This is the round middle key of a toy's hand remote. Datum: the key's axis, on the inner face of the front wall; z toward the thumb.

- Front wall: 1.5 mm thick, with a hole 15 mm across. The key must not fall out, and should stand proud enough to feel.
- Circuit board: its face is at z -4.4.
- On the board, on the axis, stands a rubber dome, 5.6 mm across and 2.8 high. It closes after 1 mm at 1.2 N and pushes the key back. It should be slightly pressed at rest, so the key does not rattle.
- Small children press much harder than 1.2 N. That force must not crush the dome.
- Other keys surround it, and their flanges begin 10.7 mm from the axis.
- White, with room for a printed sign. 100,000 a year.

The dome does the work of spring and switch, so the key only has to guide, press and then stop. It is a hollow ABS cap, 14.6 mm across, with 0.2 mm of play in its hole. It stands 1.4 mm proud of the front, with a 0.6 mm radius round a flat top for the sign. Nothing keeps the round key from turning in its hole, so the sign must look the same every way round, as a dot or a ring does.

A flange, 16 mm across, rests behind the wall and keeps the key in. It stays 2.7 mm clear of the flanges around it.

A stem, 2.4 mm across, ends at z -1.8. The dome's top would be at -1.6, so it is pressed by 0.2 mm at rest. After another 0.8 mm it closes. The skirt ends at z -3.3 and meets the board after 1.1 mm, so a hard push goes into the board 0.3 mm after the contact closes.

Skirt and top are 1.1 and 1.2 mm thick, which by themselves leave no sink marks. A solid round stem would: where it joins the top it would be 2.5 mm thick, twice as much as the top, and leave a sink mark in the middle of the face, just where the sign goes. So the stem is a cross of two ribs, each only 0.7 mm thick where it joins the top. In the middle of the cross that makes 1.0 mm, still less than the top.

CAD program (FreeCAD, mm):

```python
"""Centre key."""

import math
import FreeCAD as App
import Part
from FreeCAD import Vector

WALL = 1.5
DRAFT, PIN_DRAFT = 1, 0.7  # of walls, and of bosses, ribs and holes
BOARD_T = 1.6
REMOTE_DEPTH = 15
KEY_D = 14.6
KEY_PROUD = 1.4
KEY_TRAVEL, KEY_FLANGE = 1.1, 0.7
KEY_STEM_W, KEY_RIB_T = 2.4, 0.6  # of the stem's cross and its ribs, at the dome
DOME_H = 2.8
DOME_PRESS = 0.2
KEY_BOARD_Y = -7.5


def tan(angle):
    return math.tan(math.radians(angle))


def bar(a, b, w, h, draft=0.0):
    """A bar from a to b, w by h at a; with draft it widens on its way."""
    wires = []
    for z, more in ((a, 0), (b, (b - a) * tan(draft))):
        x, y = w / 2 + more, h / 2 + more
        wires.append(Part.makePolygon([
            Vector(-x, -y, z), Vector(x, -y, z), Vector(x, y, z), Vector(-x, y, z), Vector(-x, -y, z),
        ]))
    return Part.makeLoft(wires, True, True)


KEY_FOOT = REMOTE_DEPTH - WALL + KEY_BOARD_Y - BOARD_T  # from the key's flange to the board

top = WALL + KEY_PROUD
r = KEY_D / 2
down = Vector(0, 0, -1)

piece = Part.makeCone(r, r - top * tan(DRAFT), top)
piece = piece.makeFillet(0.6, [e for e in piece.Edges if abs(e.CenterOfMass.z - top) < 1e-4])
flange = Part.makeCylinder(r + KEY_FLANGE, 1, Vector(0, 0, -1))
skirt_h = KEY_FOOT - KEY_TRAVEL
skirt = Part.makeCone(r, r - skirt_h * tan(DRAFT), skirt_h, Vector(0, 0, 0), down)
piece = piece.fuse([flange, skirt]).removeSplitter()

hollow_h = top + KEY_FOOT
hollow = Part.makeCone(r - 1.1, r - 1.1 + hollow_h * tan(PIN_DRAFT), hollow_h, Vector(0, 0, top - 1.2), down)
piece = piece.cut(hollow)

# The stem is a cross of two thin ribs, so that it leaves no sink mark under the sign
stem = [bar(DOME_H - DOME_PRESS - KEY_FOOT, top - 1, w, h, PIN_DRAFT) for w, h in ((KEY_STEM_W, KEY_RIB_T), (KEY_RIB_T, KEY_STEM_W))]

result = piece.fuse(stem).removeSplitter()
Part.show(result)
```
